We need the loop that joins a neck chain to a locket, 10,000 a year. At its lower end it hangs on a ring of 1 mm wire with a 3 mm hole, and must swing on it. At the upper end the wearer threads a chain up to 2 mm thick, which runs side to side across the chest, in line with the wire where the loop hangs. It may reach 10 mm above the wire's centre. The chain can tug with 25 N, and the loop lies against skin and clothes, so it must hold no nickel and have no open end to snag.

Chain and wire run the same way here, so one folded strip can hold both. A long diamond of 0.4 mm brass is blanked and folded over a former, then silver plated.

The lower eye is 1.5 mm inside, which swings freely on 1 mm wire. The upper fold is 2.3 mm inside, for the 2 mm chain. Their centres are 4.8 mm apart, so the top stands about 6.4 mm above the eye's centre.

The eye has to pass through a 3 mm hole, so the strip is 2.2 mm wide there. It widens to 5.2 mm at the fold, which gives the chain a broad seat. Each leg carries half the pull: 12.5 / (2.2 x 0.4) = 14 MPa at the narrowest.

The ends meet in the back leg, 0.8 mm past the eye's bend, so the seam is out of sight and lies on straight metal. It is welded shut, which leaves no end to snag.

The part in CadQuery (millimetres):

```python
"""Bail. The eye for the ring lies about the origin, and the loop widens along y to the fold."""

from math import asin, cos, degrees, sin
import cadquery as cq

BAIL_SHEET, BAIL_WIDE, BAIL_NARROW = 0.4, 5.2, 2.2
EYE_R, LOOP_R, BAIL_SPAN = 0.75, 1.15, 4.8  # inside radii at the ring and at a 2 mm neck chain, and between their centres
BAIL_SEAM, SEAM_AT = 0.04, 0.8  # the seam lies in the back leg, clear of the eye's bend
BAIL_LEAN = asin((LOOP_R - EYE_R) / BAIL_SPAN)


def bail_half_width(y):
    return (BAIL_NARROW + (BAIL_WIDE - BAIL_NARROW) * max(y, 0) / (BAIL_SPAN + LOOP_R + BAIL_SHEET)) / 2


def bail_loop(eye_r, fold_r):
    """The eye and the fold, joined by their tangents and filled."""
    s, c = sin(BAIL_LEAN), cos(BAIL_LEAN)
    return (
        cq.Workplane("YZ")
        .moveTo(-eye_r * s, eye_r * c)
        .threePointArc((-eye_r, 0), (-eye_r * s, -eye_r * c))
        .lineTo(BAIL_SPAN - fold_r * s, -fold_r * c)
        .threePointArc((BAIL_SPAN + fold_r, 0), (BAIL_SPAN - fold_r * s, fold_r * c))
        .close()
        .extrude(BAIL_WIDE, both=True)
    )


seam_y = -(EYE_R + BAIL_SHEET) * sin(BAIL_LEAN) + SEAM_AT * cos(BAIL_LEAN)
seam_z = -(EYE_R + BAIL_SHEET) * cos(BAIL_LEAN) - SEAM_AT * sin(BAIL_LEAN)
seam = (
    cq.Workplane("YZ")
    .transformed(rotate=(0, 0, -degrees(BAIL_LEAN)), offset=(seam_y, seam_z, 0))
    .rect(BAIL_SEAM, 3 * BAIL_SHEET)
    .extrude(BAIL_WIDE, both=True)
)

side = [(bail_half_width(y), y) for y in (-BAIL_SPAN, 0, 2 * BAIL_SPAN)]
outline = (
    cq.Workplane("XY")
    .polyline(side + [(-x, y) for x, y in side[::-1]])
    .close()
    .extrude(BAIL_WIDE, both=True)
)

result = (
    bail_loop(EYE_R + BAIL_SHEET, LOOP_R + BAIL_SHEET)
    .cut(bail_loop(EYE_R, LOOP_R))
    .cut(seam)
    .intersect(outline)
)
```
